At the front of each rubber track a wheel turns the belt round and keeps it tensioned. The belt's running face needs a wheel 180 mm in diameter. Its guide horns begin 15 mm either side of the track's middle and stand 26 mm high, and the wheel runs between them. It turns on a fixed 20 mm journal in two sealed bearings, 20 × 47 × 14, which lie from 12 to 26 mm either side of the middle; a pressed cap covers the outer end. The track pulls with 2 kN, and with 5.4 kN when a stone jams, at up to 82 rpm in mud and grit. The wheel also stands on the belt's lower run and carries its share of the 285 kg robot, 1.4 kN when the front rests on it alone. Two are wanted a year.

For two wheels a year a casting pattern would never pay, so each is turned from continuous-cast iron bar and its openings are milled from both sides.

The rim is 26 mm wide, which leaves 2 mm to the horns on each side. The hub is 62 mm in diameter and 76 mm long, so each bearing seat runs on beyond its bearing, and the outer one takes the cap. The seats are 46.98 mm, a press fit, because the outer rings turn with the wheel. Between them the bore narrows to 41 mm and forms both shoulders.

Four openings leave four spokes. Each spoke is a web 28 mm wide and 12 mm thick with a 10 mm rib on both faces, about 476 mm² in all. If one spoke took the whole 5.4 kN and the 1.4 kN from the ground as well, it would see 14 MPa. The rim has more to bear. It is 26 × 14 mm and spans 117 mm from spoke to spoke; the belt presses on it with 30 N per millimetre and the ground with 1.4 kN midway, which bends it with about 55 N m, or 64 MPa. Grey iron of grade 250 breaks at about 150 MPa or more even in bar this thick, so iron of that grade is strong enough.

The part in CadQuery (millimetres):

```python
"""Idler."""

import cadquery as cq

SIDES = (-1, 1)  # the wheel's two faces, along z
IDLER_D = 180
RIM_W = 26
IDLER_WINDOW, IDLER_REBATE = (4, 37, 72, 28), (4, 33, 76, 10)
REBATE_DEEP, WINDOW_R = 7, 6.5
IDLER_HUB_D = 62
HUB_HALF = 38
WHEEL_BEARING = (20, 47, 14)  # 6204
SEAT, HUB_BORE = 12, 41  # the bearings begin SEAT from the wheel's middle
BEARING_PRESS = 0.02


def sectors(spokes, inner, outer, spoke_w, depth, r=WINDOW_R):
    """The openings between a wheel's spokes, centred on z = 0; the first spoke points along x."""
    ring = cq.Workplane("XY").circle(outer).circle(inner).extrude(depth / 2, both=True)
    bars = cq.Workplane("XY").polarArray(outer, 0, 360, spokes).box(2 * outer, spoke_w, 2 * depth)
    return ring.cut(bars).edges("|Z").fillet(r)


def both_ways(half):
    """A closed profile from its upper half, which runs from the outside in."""
    return [(r, -z) for r, z in reversed(half)] + half


HUB_SEAT = (WHEEL_BEARING[1] - BEARING_PRESS) / 2

HUB_INSIDE = [(HUB_SEAT + 1, HUB_HALF), (HUB_SEAT, HUB_HALF - 1), (HUB_SEAT, SEAT), (HUB_BORE / 2, SEAT)]

IDLER_PROFILE = both_ways(
    [
        (IDLER_D / 2, RIM_W / 2 - 2),
        (IDLER_D / 2 - 2, RIM_W / 2),
        (IDLER_HUB_D / 2, RIM_W / 2),
        (IDLER_HUB_D / 2, HUB_HALF - 2),
        (IDLER_HUB_D / 2 - 2, HUB_HALF),
    ]
    + HUB_INSIDE
)


def cut_spokes(wheel, window, rebate):
    """Windows through a wheel's web, and a rebate round each on both sides that leaves a rib on every spoke."""
    wheel = wheel.cut(sectors(*window, 2 * RIM_W))
    for side in SIDES:
        wheel = wheel.cut(sectors(*rebate, REBATE_DEEP).translate((0, 0, side * (RIM_W - REBATE_DEEP) / 2)))
    return wheel


idler = cq.Workplane("XZ").polyline(IDLER_PROFILE).close().revolve(360, (0, 0), (0, 1))
idler = cut_spokes(idler, IDLER_WINDOW, IDLER_REBATE)

result = idler
```
